Design the removable cover of a stackable wafer-frame box, fastened by gloved finger with 30 N at most. Measure from the middle of the base's rim plane. The rim is 283.5 × 222 mm outside, with 16 mm corners. At 79.5 to each side, front and rear, a 46 mm wide channel runs in to 101. Each holds a lug, 22 mm wide, its underside 12.5 below the rim and its nose at 114; its middle springs up 0.7, and its 3 mm wide ends are 3.5 to 4.5 high, each on a stay up to 1.8 mm thick that runs 32 down and out to 109.55. Up to 25 frames, 296 mm round and 276 over the flats on all four sides, 6.35 mm apart, are centred 27.5 below the rim, with top flats at 110.5 above. Their cushion's back lies at 123, with ends at 91.3, rails at 43 ± 1 and 12 × 1.6 mm end tabs reaching 94. The next box's 8 mm high feet, 21 × 36 mm, start at 50.5 and 62 and press with 33 N each. Each lug holds 50 N. Dust and static matter; 20,000 a year.

The cover needs fastenings that cost little and shed nothing, so it is one injection moulding in static-dissipative PP, with four flaps on living hinges.

Each hinge is 0.35 mm thick with a 2.3 mm land. The flap is moulded standing out at 45°, so shutting it strains the hinge 0.175 × 0.785 / 2.3 = 6%, and it springs clear when released. Under 50 N the 41 mm wide hinge sees 3.5 MPa. Its window drops over the lug, and two ribs on the back carry the finger's leverage past the window.

A skirt laps the rim by 8.5 mm with 0.8 mm play; 6 mm lips continue inside the channels. Sloping panels, 2 mm thick, clear the round frames by just over 1 mm. Pointed ribs on the side walls keep neighbouring frames apart.

Crown recesses 7 mm deep take the feet. Low tracks back the cushion's rails and stiffen the crown, and a catch at each end holds a tab.

The model, in build123d:

```python
"""Lid. Z counts from the underside of the box's feet, so the base's rim plane lies at RIM_Z.
The flaps are drawn shut, at swing = 0; they are moulded standing out at 45."""

from math import atan2, cos, degrees, radians, tan
from build123d import *

WALL = 2.5
INNER_R = 1  # small blends
LOW_DRAFT, DRAFT, GABLE_DRAFT = 0.5, 1, 1.5
FRAME_FLATS = 276
SLOTS, PITCH = 25, 6.35
RIM_Z = 178.5
TUB_X = FRAME_FLATS / 2 + 1.25 + WALL  # half the base's rim: the frames' flats, play and wall
TUB_Y = 111
TUB_R = 16
KEEL_X = 131.5
FLAT_X = 71.5
FLAT_Y = 98
LATCH_X, CHANNEL_W = 79.5, 46
RIB_X = 131
RIB_T = 1.8
RIB_ROOT = 0.9
RIB_LEAD, LAND = 5, 0.5  # lead-in and tip of ribs
LUG_W, LUG_T, LUG_Z, LUG_Y, HOOK_T, HOOK_H = 22, 2, 166, 114, 3, 3.5
LUG_ROOT = 101
BEAD = 0.7
HOOK_X = (LUG_W - HOOK_T) / 2
TOP_Z, NECK_Z, SHOULDER_Z, LEDGE_Z, STEP_Z, SKIRT_Z = 304, 273, 225, 186, 181, 170
HOOD_X, SLOPE_X, HOOD_EDGE_R = 142, 107.5, 3.5
LEDGE_X, LEDGE_Y, LEDGE_R, LEDGE_EDGE_R = 142.5, 110, 13, 3
SKIRT_T, SKIRT_PLAY, SKIRT_LEAD = 1.8, 0.8, 1
PANEL_Y, PANEL_TOP, PANEL_LOW, PANEL_EDGE_R = 83, 292.5, 234.5, 1.5
FLUTE_W, FLUTE_DEPTH, FLUTE_START, FLUTE_L = 2, 0.15, 16, 63
RECESS_X, RECESS_Y, RECESS_DEPTH = 47.5, 59, 7
PLAQUE_W, PLAQUE_Y, PLAQUE_L, PLAQUE_R, PLAQUE_DEPTH = 80, 45, 44, 8, 0.6
DIMPLE_D, GATE_D, GATE_H, RING_D, RING_DEPTH = 9, 5, 0.6, 34, 0.1
LATCH_FLAT_Z, LATCH_PAD_H = 213, 1.2
PANEL_T, LID_RIB_T, LID_RIB_TIP, LID_RIB_H, LID_RIB_L = 2, 1.5, 0.8, 8, 48
LIP_T, LIP_H = 1.2, 6
HINGE_T, HINGE_L, HINGE_R = 0.35, 2.3, 0.6  # film, its land and the blend at each root
FLAP_W, FLAP_T, FLAP_DEEP, FLAP_BORDER = 41, 1.8, 3, 1.6
FLAP_END, FLAP_CREASE, FLAP_NECK, FLAP_BAR = 128, 152.5, 169, 174
FLAP_RIB_X, FLAP_RIB_T, FLAP_RIB_TIP, FLAP_RIB_H, FLAP_RIB_CREST = 13.5, 1.2, 0.9, 5, 12
FLAP_Y, WINDOW_PLAY = LEDGE_Y - HINGE_T, 0.5
HINGE_Z = RIM_Z + HINGE_R + HINGE_L  # top of the land
LIP_W, LIP_Y, LIP_END = CHANNEL_W - 2 * SKIRT_PLAY, LUG_ROOT + SKIRT_PLAY, LEDGE_Y - WALL - 0.5
CUSHION_Y = 91.3
BAR_H = 7.3
TAB_T = 1.6
TAB_Y = 94
CATCH, CATCH_T, CATCH_H, CATCH_PLAY, LOCATOR_X, END_PLAY = 2.5, 1.5, 14, 0.2, 41, 0.4
RAIL_X = 43
RAIL_T = 2
CATCH_Y, CATCH_Z = TAB_Y - CATCH, TAB_T + CATCH_PLAY
FAR = 400  # through all
HALF_TURN = (Rot(0, 0, 0), Rot(0, 0, 180))
LID_SEAT = Location((0, 0, TOP_Z - WALL), (0, 180, 0))
LATCHES = [turn * Pos(x, 0) for turn in HALF_TURN for x in (-LATCH_X, LATCH_X)]


def lean(height, angle=DRAFT):
    return height * tan(radians(angle))


def both_sides(half):
    """A symmetric outline from its right half."""
    return [*half, *((-x, *rest) for x, *rest in reversed(half))]


def rows(count):
    """Places at the slot pitch, on the right and on the left."""
    return [turn * Pos(0, (i - (count - 1) / 2) * PITCH) for turn in HALF_TURN for i in range(count)]


def blade(front, side):
    """A rib or a cut from its front (X, Z) and side (Y, Z) outlines."""
    with BuildPart() as part:
        for plane, outline, mode in ((Plane.XZ, front, Mode.ADD), (Plane.YZ, side, Mode.INTERSECT)):
            with BuildSketch(plane):
                Polygon(*outline, align=None)
            extrude(amount=FAR, both=True, mode=mode)
    return part.part


def bar(side, width):
    """A side (Y, Z) outline, drawn out along X; a third number rounds that corner."""
    with BuildPart() as part:
        with BuildSketch(Plane.YZ) as outline:
            Polygon(*[c[:2] for c in side], align=None)
            for y, z, radius in (c for c in side if len(c) > 2):
                fillet(outline.vertices().sort_by_distance((y, z))[0], radius)
        extrude(amount=width / 2, both=True)
    return part.part


def tray(x, y, radius, z, height, draft=DRAFT):
    """A rounded block that narrows away from level z."""
    with BuildPart() as part:
        with BuildSketch(Plane((0, 0, z), x_dir=(1, 0, 0), z_dir=(0, 0, height))):
            RectangleRounded(2 * x, 2 * y, radius)
        extrude(amount=abs(height), taper=draft)
    return part.part


def gable(half, inset, y, z, draft, edge_r):
    """A rounded outline (x, z, radius) between two drafted end faces that pass through +-y at level z."""
    corners = both_sides(half)
    with BuildPart() as part:
        with BuildSketch(Plane.XZ) as outline:
            Polygon(*[c[:2] for c in corners], align=None)
            for cx, cz, radius in corners:
                if radius:
                    fillet(outline.vertices().sort_by_distance((cx, cz))[0], radius)
            if inset:
                offset(amount=-inset, kind=Kind.INTERSECTION)
        extrude(amount=FAR, both=True)
        for way in (1, -1):
            split(bisect_by=Plane((0, way * (y - inset), z), z_dir=(0, way, lean(1, draft))), keep=Keep.BOTTOM)
        ends = part.faces().sort_by(Axis.Y)
        mouth = part.faces().sort_by(Axis.Z)[0 if draft > 0 else -1].edges()
        fillet([e for e in ends[0].edges() + ends[-1].edges() if e not in mouth], max(edge_r - inset, INNER_R))
    return part.part


def slot_rib(front, foot, neck, tip):
    """A pointed rib on a side wall; it is thinnest at the wall, so that the outside doesn't sink"""
    draft = lean(abs(neck - foot), LOW_DRAFT)
    with BuildPart() as rib:
        with BuildSketch(Plane((0, 0, foot), x_dir=(1, 0, 0), z_dir=(0, 0, tip - foot))):
            crest, root = RIB_T / 2 + draft + 0.1, RIB_ROOT / 2 + draft - 0.15
            Polygon((RIB_X - 1, -crest), (TUB_X, -root), (TUB_X, root), (RIB_X - 1, crest), align=None)
        extrude(amount=abs(tip - foot), taper=LOW_DRAFT)
        add(blade(front, both_sides([(LAND / 2, tip), (RIB_T / 2 + 0.1, neck), (PITCH / 2, foot)])), mode=Mode.INTERSECT)
    return rib.part


def catch():
    """Inside an end wall: a ramped rib whose square end holds a cushion's tab, between two that locate the cushion"""
    root, stop = FLAT_Y - WALL + 1, CUSHION_Y + END_PLAY
    front = both_sides([(CATCH_T / 2, -1), (CATCH_T / 2 - lean(CATCH_H + 1, LOW_DRAFT), CATCH_H)])
    with BuildPart() as part:
        add(blade(front, [(CATCH_Y, CATCH_Z), (root, CATCH_Z), (root, CATCH_H), (CATCH_Y + lean(1), CATCH_Z + 1)]))
        with GridLocations(2 * LOCATOR_X, 0, 2, 1):
            add(blade(front, [(stop, -1), (root, -1), (root, CATCH_H), (stop + lean(BAR_H), BAR_H)]))
    return part.part


def lid_form(inset):
    """The outside of the lid above its skirt or, inset by the wall, its room."""
    low = RIM_Z - inset
    with BuildPart() as form:
        add(gable([(HOOD_X, low, 0), (HOOD_X - lean(SHOULDER_Z - low), SHOULDER_Z, 6), (SLOPE_X, SHOULDER_Z, 3),
                   (FLAT_X + lean(TOP_Z - NECK_Z, GABLE_DRAFT), NECK_Z, 3), (FLAT_X, TOP_Z, 4)], inset, FLAT_Y, TOP_Z, GABLE_DRAFT, HOOD_EDGE_R))
        # recesses for the feet of the next box
        with GridLocations(2 * FLAT_X, 2 * FLAT_Y, 2, 2):
            add(tray(FLAT_X - RECESS_X + inset, FLAT_Y - RECESS_Y + inset, 2 + inset, TOP_Z + 1, -RECESS_DEPTH - 1 - inset, 2), mode=Mode.SUBTRACT)
        fillet(form.edges(Select.LAST), max(PANEL_EDGE_R - inset, 0.8))
        # raised panels over the frames' corners
        add(gable([(KEEL_X + 0.5, SHOULDER_Z - 17, 0), (KEEL_X, PANEL_LOW, 4), (FLAT_X, PANEL_TOP, 0)],
                  min(inset, PANEL_T), PANEL_Y, SHOULDER_Z, DRAFT, PANEL_EDGE_R))
        if not inset:
            fillet(form.edges(Select.NEW), INNER_R)
    return form.part


def flap_back():
    """The side of a flap (Y, Z) that faces the base; its bevelled tail flares out for the finger."""
    front = FLAP_Y + FLAP_DEEP
    return [(FLAP_Y, RIM_Z + HINGE_R), (FLAP_Y + 0.25, FLAP_CREASE), (front - FLAP_T, FLAP_END + 2), (front - 0.7, FLAP_END), (front, FLAP_END)]


def flap_rib():
    """Stands on a flap's back; it is highest at the window and runs out toward hinge and tail"""
    with BuildPart() as rib:
        for y, thick, top, length in ((FLAP_Y + FLAP_T - 0.5, FLAP_RIB_T, RIM_Z - 0.5, RIM_Z - FLAP_END - 3),
                                      (FLAP_Y - FLAP_RIB_H, FLAP_RIB_TIP, FLAP_NECK, FLAP_RIB_CREST)):
            with BuildSketch(Plane.XZ.offset(-y)), Locations((0, top)):
                Rectangle(thick, length, align=(Align.CENTER, Align.MAX))
        loft(ruled=True)
    return rib.part


def flap():
    """A latch flap, as it hangs when shut."""
    face, front = FLAP_Y + FLAP_T, FLAP_Y + FLAP_DEEP
    with BuildPart() as part:
        add(bar([*flap_back(), (front, RIM_Z - 0.5), (LEDGE_Y, RIM_Z, HINGE_R), (LEDGE_Y, RIM_Z + HINGE_R)], FLAP_W))
        # sunken field inside a border
        add(bar([(front, FLAP_BAR), (face, FLAP_NECK), (face, FLAP_CREASE), (front - 0.3, FLAP_END + FLAP_BORDER), (front, FLAP_END + 1)],
                FLAP_W - 2 * FLAP_BORDER), mode=Mode.SUBTRACT)
        # fine rib under the window
        add(bar([(face - 0.5, LUG_Z - 1), (face + 0.5, LUG_Z - 1), (face + 0.2, FLAP_CREASE - 8), (face - 0.5, FLAP_CREASE - 8)], 0.8))
        # a rib behind each side of the window carries the finger's leverage past it
        with GridLocations(2 * FLAP_RIB_X, 0, 2, 1):
            add(flap_rib())
        # window for the lug, with room for its tongue to lift
        with BuildSketch(Plane.XZ):
            with Locations((0, LUG_Z)):
                Rectangle(LUG_W + 2 * WINDOW_PLAY, LUG_T + BEAD + WINDOW_PLAY, align=(Align.CENTER, Align.MIN))
                with GridLocations(2 * HOOK_X, 0, 2, 1):
                    Rectangle(HOOK_T + 2 * WINDOW_PLAY, HOOK_H + 2 * WINDOW_PLAY, align=(Align.CENTER, Align.MIN))
        extrude(amount=FAR, both=True, mode=Mode.SUBTRACT)
    return part.part


def hinge_bend(swing):
    """The axis that a hinge's land curls about when its flap stands out, and the flap's place."""
    centre = Vector(0, LEDGE_Y - HINGE_T / 2 + HINGE_L / radians(swing), HINGE_Z)
    return Axis(centre, (1, 0, 0)), Location(centre, (swing, 0, 0)) * Pos(Vector(0, 0, HINGE_L) - centre)


def latch(swing):
    """A flap on its living hinge, shut or standing out."""
    root = HINGE_Z + HINGE_R
    with BuildPart() as part:
        add(bar([(FLAP_Y, HINGE_Z), (LEDGE_Y, HINGE_Z), (LEDGE_Y - 0.1, root + 1), (FLAP_Y - 1.5, root + 0.1), (FLAP_Y, root, HINGE_R)], FLAP_W))
        with BuildSketch(Plane.XY.offset(HINGE_Z)), Locations((0, LEDGE_Y - HINGE_T / 2)):
            Rectangle(FLAP_W, HINGE_T)
        if swing:
            axis, place = hinge_bend(swing)
            revolve(axis=axis, revolution_arc=swing)
            add(place * flap())
        else:
            extrude(amount=-HINGE_L)
            add(flap())
    return part.part


def channel_lip():
    """Carries the skirt's overlap round a latch channel, behind the flap"""
    deep = LIP_END - LIP_Y
    with BuildPart() as lip:
        with Locations((0, LIP_END)):
            add(tray(LIP_W / 2, deep, LIP_T + 0.8, RIM_Z, -LIP_H))
            add(tray(LIP_W / 2 - LIP_T + lean(LIP_H), deep - LIP_T + lean(LIP_H), 0.8 + lean(LIP_H), RIM_Z - LIP_H, LIP_H), mode=Mode.SUBTRACT)
        split(bisect_by=Plane((0, LIP_END, RIM_Z), z_dir=(0, 1, -lean(1))), keep=Keep.BOTTOM)
    return lip.part


def skirt_gap():
    """The gap in the skirt and the ledge's edge at one latch."""
    low, high = SKIRT_Z - 1, HINGE_Z + HINGE_R
    return blade(both_sides([(CHANNEL_W / 2 + lean(high - low), low), (CHANNEL_W / 2, high)]),
                 [(LIP_END - lean(RIM_Z - low), low), (LUG_Y + 1, low), (LUG_Y, high), (LIP_END + lean(high - RIM_Z), high)])


def lid_rim():
    """Ledge and skirt; the skirt laps the base's rim and stops at the latches."""
    out = SKIRT_PLAY + SKIRT_T
    with BuildPart() as rim:
        add(tray(TUB_X + out, TUB_Y + out, TUB_R + out, SKIRT_Z, STEP_Z - SKIRT_Z))
        fillet(rim.edges().group_by(Axis.Z)[-1], INNER_R)
        add(tray(TUB_X + SKIRT_PLAY, TUB_Y + SKIRT_PLAY, TUB_R + SKIRT_PLAY, SKIRT_Z, RIM_Z - SKIRT_Z, LOW_DRAFT), mode=Mode.SUBTRACT)
        chamfer(rim.faces().sort_by(Axis.Z)[0].inner_wires()[0].edges(), SKIRT_LEAD)
        add(tray(LEDGE_X, LEDGE_Y, LEDGE_R, RIM_Z, LEDGE_Z - RIM_Z))
        fillet(rim.edges().group_by(Axis.Z)[-1], LEDGE_EDGE_R)
        with Locations(*LATCHES):
            add(skirt_gap(), mode=Mode.SUBTRACT)
    return rim.part


def wall_rib():
    """A rib on the lid's side wall; it stands a leaning frame up before the cushion reaches it"""
    start, roof, back = RIM_Z + 1, SHOULDER_Z - 2, HOOD_X - WALL
    neck = start + 2 * RIB_LEAD
    return slot_rib([(RIB_X + RIB_LEAD, start), (back + 1, start), (back + 0.5, roof - 3), (back - 2, roof), (RIB_X + 0.5, roof), (RIB_X + 1, neck)],
                    roof, neck, start)


def panel_rib():
    """Keeps two frames apart under a sloping panel"""
    slope = atan2(PANEL_TOP - PANEL_LOW, KEEL_X - FLAT_X)
    middle = Location(((FLAT_X + KEEL_X) / 2, 0, (PANEL_TOP + PANEL_LOW) / 2), (0, degrees(slope), 0)) * Pos(RIB_LEAD, 0)
    with BuildPart() as rib:
        with BuildSketch(Pos(0, 0, -PANEL_T) * middle):
            Rectangle(LID_RIB_L, LID_RIB_T)
        with BuildSketch(Pos(0, 0, -WALL / cos(slope) - LID_RIB_H) * middle):
            Rectangle(LID_RIB_L - 2 * RIB_LEAD, LID_RIB_TIP)
        loft(ruled=True)
    return rib.part


swing = 0

with BuildPart() as lid:
    add(lid_form(0))
    # above each latch, a flat in the wall and a ramped pad on the ledge
    wall_y = FLAT_Y + lean(TOP_Z - LATCH_FLAT_Z, GABLE_DRAFT)
    with Locations(*LATCHES):
        add(bar([(wall_y, LATCH_FLAT_Z), (wall_y + lean(LATCH_FLAT_Z - STEP_Z, LOW_DRAFT), STEP_Z), (TUB_Y, STEP_Z)], CHANNEL_W - 1), mode=Mode.SUBTRACT)
        add(bar([(wall_y, LEDGE_Z - 1), (wall_y, LEDGE_Z + LATCH_PAD_H), (LEDGE_Y - LEDGE_EDGE_R, LEDGE_Z - 0.1)], CHANNEL_W - 1))
    add(lid_rim())
    add(lid_form(WALL), mode=Mode.SUBTRACT)
    # the foot of each panel is bevelled inside to clear the frames
    add(blade(both_sides([(KEEL_X + 1, SHOULDER_Z - WALL - 1), (KEEL_X - 4, SHOULDER_Z + WALL)]),
              both_sides([(PANEL_Y - WALL - 1, SHOULDER_Z - WALL - 1), (PANEL_Y - WALL - 2, SHOULDER_Z + WALL)])), mode=Mode.SUBTRACT)
    # the ledge is cored out, leaving a seat that follows the base's rim round the channels
    with BuildSketch(Plane.XY.offset(RIM_Z)):
        RectangleRounded(2 * (HOOD_X - WALL - 0.5), 2 * (LEDGE_Y - WALL), LEDGE_R)
        with GridLocations(2 * LATCH_X, 2 * TUB_Y, 2, 2):
            RectangleRounded(CHANNEL_W + 3, 2 * (TUB_Y - LIP_Y + WALL), WALL, mode=Mode.SUBTRACT)
        with Locations(*LATCHES), Locations((0, LIP_Y + LIP_T)):
            RectangleRounded(LIP_W - 2 * LIP_T, LEDGE_Y - WALL - LIP_Y - LIP_T, 0.8, align=(Align.CENTER, Align.MIN))
    extrude(amount=LEDGE_Z - WALL - RIM_Z, taper=DRAFT, mode=Mode.SUBTRACT)
    with Locations(*LATCHES):
        add([latch(swing), channel_lip()])
    # plaque, which runs out toward the front, and gate dimple in a faint ring
    tilt = degrees(PLAQUE_DEPTH / (PLAQUE_L - PLAQUE_R))
    with Locations(Location((0, -PLAQUE_Y - PLAQUE_L / 2, TOP_Z - PLAQUE_DEPTH / 2), (-tilt, 0, 0))):
        add(tray(PLAQUE_W / 2, PLAQUE_L / 2, PLAQUE_R, 2, -2, 5), mode=Mode.SUBTRACT)
    with Locations((0, 0, TOP_Z)):
        Cylinder(RING_D / 2, 2 * RING_DEPTH, mode=Mode.SUBTRACT)
        Cylinder(DIMPLE_D / 2, 2 * GATE_H, mode=Mode.SUBTRACT)
        Cylinder(GATE_D / 2, GATE_H, align=(Align.CENTER, Align.CENTER, Align.MAX))
    # faint flutes on the panels, one over each rib
    panel = Plane((FLAT_X, 0, PANEL_TOP), x_dir=(0, 1, 0), z_dir=(KEEL_X - FLAT_X, 0, PANEL_LOW - PANEL_TOP))
    with BuildSketch(panel.offset(FLUTE_START)):
        Polygon((0, -FLUTE_DEPTH), (FLUTE_W, FLUTE_DEPTH), (-FLUTE_W, FLUTE_DEPTH), align=None)
    flute = extrude(amount=FLUTE_L, mode=Mode.PRIVATE)
    with Locations(*rows(SLOTS - 1)):
        add(flute, mode=Mode.SUBTRACT)
        add(panel_rib())
    with Locations(*rows(SLOTS + 1)):
        add(wall_rib())
    with Locations(*[LID_SEAT * turn for turn in HALF_TURN]):
        add(catch())
        # a track from recess to recess backs each rail of the cushion and stiffens the crown
        add(Pos(RAIL_X + (RAIL_T + CATCH_T) / 2 + 0.2, 0) * tray(CATCH_T / 2, RECESS_Y + 3, 0.3, -1, RECESS_DEPTH, LOW_DRAFT))

result = lid.part
```
